A drone's two propeller blades pivot between two parallel plates. This is the lower one, which is screwed to the motor; 4,800 a year.

Datum: the rotor's axis.

- Shaft head: 23.94 mm across, 4 mm high, standing up through the plate to centre it.
- Motor: four tapped M5 bosses at (±19, ±11).
- Blade pivots at x ±56: steel bushes with 11.96 mm spigots, 5.9 mm long, which must not bottom out. An M8 screw through each clamps the plates on the bush's shoulders.
- Underside: 15 mm to the motor's lid, shared with the M8 nuts.
- Each blade pulls outward with 12 kN at 2,800 rpm, shared by the two plates. Lift adds up to 4 kN to this one.
- Balance matters. Outdoors, with farm chemicals.

Each pivot loads this plate with 12 / 2 + 4 = 10 kN. I take 6 mm of 6061-T6: 0.1 mm more than the spigot's length, so the screw clamps the plate and not the bush. Ordinary 6 mm sheet can be 0.2 mm thin, though; the spigot would then stand out by 0.1 mm and leave the plate loose. So each sheet is measured, and only 5.95 mm or more is used.

The weakest section is across the centre hole. There the waist bulges to 48 mm, which leaves 24 x 6 = 144 mm² and 69 MPa. On the spigots, with their chamfers, the pressure is about 150 MPa, still well under yield. The ends are rounded at 22 mm radius, which keeps 16 mm of metal outside each pivot.

A flat outline like this is laser-cut, with the centre hole and the four 5.5 mm screw holes. A laser's edge isn't good enough for the pivots, so both are drilled and reamed to 12 mm in one jig. That also keeps them equally far from the middle, for balance, but only if the centre hole fits the shaft's head. A plain 24.2 mm hole is 0.26 mm wider than the head, so the plate could sit 0.13 mm off the axis, with one blade 0.26 mm further out than the other. So the centre hole is 24 mm H7, cut undersize by the laser and reamed in the same jig as the pivots; that leaves 0.04 mm at most.

CAD program (build123d, mm):

```python
"""Hub plate."""

from math import radians, tan
from build123d import *

SIDES = (1, -1)
Z = Vector(0, 0, 1)
CLEAR = {3: 3.4, 4: 4.5, 5: 5.5, 6: 6.6, 8: 8.4}
SHAFT_HEAD_D = 24
HUB_SCREWS = [(a * 19, s * 11) for a in SIDES for s in SIDES]
HUB_T = 6
HUB_END_R = 22
BLADE_PIVOT = 56
BUSH_SPIGOT_D = 12


def outline(points, plane=Plane.XY):
    """A polygon on a plane; a third number rounds that corner."""
    area = sum(a[0] * b[1] - a[1] * b[0] for a, b in zip(points, [*points[1:], points[0]]))
    with BuildSketch(plane) as sketch:
        Polygon(*[p[:2] for p in (points if area > 0 else points[::-1])], align=None)
        for x, y, radius in (p for p in points if len(p) > 2):
            fillet(sketch.vertices().sort_by_distance((x, y, 0))[0], radius)
    return sketch.sketch


def drilled(at, along, d, depth, **more):
    """A drilled hole; depth is that of its full diameter."""
    return {"at": tuple(Vector(at)), "along": tuple(Vector(along).normalized()), "d": d, "depth": depth, **more}


def bore(holes):
    """Cuts drilled, reamed, bored and tapped holes, each with its drill's point."""
    cutters = []
    for hole in holes:
        r, depth = hole.get("ream", hole.get("bore", hole["d"])) / 2, hole["depth"]
        mouth = [(hole["tap"] / 2, -1), (hole["tap"] / 2, hole["tap_depth"]), (r, hole["tap_depth"])] if "tap" in hole else [(r, -1)]
        face = outline([(0, -1), *mouth, (r, depth), (0, depth + r * tan(radians(31)))], Plane.XZ).face()
        cutters.append(Plane(hole["at"], z_dir=hole["along"]) * Solid.revolve(face, 360, Axis.Z))
    for cutter in cutters:
        add(cutter, mode=Mode.SUBTRACT)


HUB_PIVOTS = [drilled((s * BLADE_PIVOT, 0, HUB_T), -Z, BUSH_SPIGOT_D - 0.2, HUB_T + 2, ream=BUSH_SPIGOT_D) for s in SIDES]


def hub_plan(top):
    with BuildSketch() as plan:
        Rectangle(2 * BLADE_PIVOT, 34)
        with Locations((BLADE_PIVOT, 0), (-BLADE_PIVOT, 0)):
            Circle(HUB_END_R)
        with BuildSketch(mode=Mode.PRIVATE) as waist:
            with Locations((0, -66)):
                Circle(90)
            with Locations((0, 66)):
                Circle(90, mode=Mode.INTERSECT)
        add(waist.sketch)
        fillet(plan.vertices().filter_by(lambda v: 15 < abs(v.X) < 60), 8)
        if top:
            for s in SIDES:
                SlotArc(Edge.make_three_point_arc((-27, s * 9), (0, s * 13), (27, s * 9)), 9.4, mode=Mode.SUBTRACT)
        else:
            Circle(SHAFT_HEAD_D / 2, mode=Mode.SUBTRACT)  # H7, reamed in one jig with the pivots
            with Locations(*HUB_SCREWS):
                Circle(CLEAR[5] / 2, mode=Mode.SUBTRACT)
    return plan.sketch


top = False

with BuildPart() as plate:
    extrude(hub_plan(top), HUB_T)
    bore(HUB_PIVOTS)

result = plate.part
```
